A 15 mm hardened shaft, ground to h5, runs inside a tube 1.19 m long. Both turn in either direction, the shaft at up to 3,240 rpm and the tube at up to 1,090. Held only at its ends, the shaft would whirl. Your part steadies it at mid-length.

The tube's bore there is 20.16 mm, as drawn and never machined, so expect it to be slightly out of round. Two retaining rings on the shaft keep the part in place endwise; I will cut their grooves to suit a length of up to 25 mm. The part goes in with the shaft, pushed more than 600 mm down the tube.

The load is small, about 10 N from the shaft's weight. No grease reaches the place, and nobody can get there again without stripping the arm. One per robot, 100 a year.

With no grease and no access, the bush must bring its own oil, so it is turned from an oil-filled sintered bronze blank. Over 15 x 20 mm the 10 N is only 0.03 MPa, at 3.4 m/s when shaft and tube turn opposite ways.

The bore is 15.06 mm, which leaves 0.06 mm of running play on the shaft. The outside cannot fit a drawn bore closely, so I make it 19.86 mm, 0.3 mm under the tube. Two O-rings of 1 mm cord centre it. Their grooves are 18.56 mm across, which leaves 0.8 mm for the cord and so a 0.2 mm squeeze. They follow an uneven bore, grip enough to turn the bush with the tube, and still slide during assembly.

The grooves lie 4 mm from each end, so that the bush cannot tilt. Under them 1.75 mm of bronze remains.

CAD program (OpenSCAD, mm):

```openscad
// Steady bush.

$fn = 96;

SLIP = 0.06;
STEADY_LENGTH = 20;
STEADY_CORD = 1;
BEND_STOCK = [25.4 * 19 / 16, 25.4 * 19 / 16 - 2 * 5];  // an inch size, which leaves just grinding stock
TWIST_STOCK = 15;
STEADY_D = BEND_STOCK[1] - 0.3;
STEADY_BORE = TWIST_STOCK + SLIP;
CHAMFER = 0.3;
GROOVE_D = BEND_STOCK[1] - 1.6 * STEADY_CORD;
GROOVE_WIDTH = 1.4;
STEADY_GROOVES = [4, STEADY_LENGTH - 4];  // its O-rings centre it in the drawn bore
eps = 0.01;

// A rectangle with every corner chamfered.
module chamfered(x0, x1, y0, y1, c) {
    polygon([
        [x0 + c, y0], [x1 - c, y0],
        [x1, y0 + c], [x1, y1 - c],
        [x1 - c, y1], [x0 + c, y1],
        [x0, y1 - c], [x0, y0 + c]
    ]);
}

rotate_extrude()
    difference() {
        chamfered(STEADY_BORE / 2, STEADY_D / 2, 0, STEADY_LENGTH, CHAMFER);
        for (z = STEADY_GROOVES)
            translate([GROOVE_D / 2, z - GROOVE_WIDTH / 2])
                square([(STEADY_D - GROOVE_D) / 2 + eps, GROOVE_WIDTH]);
    }
```
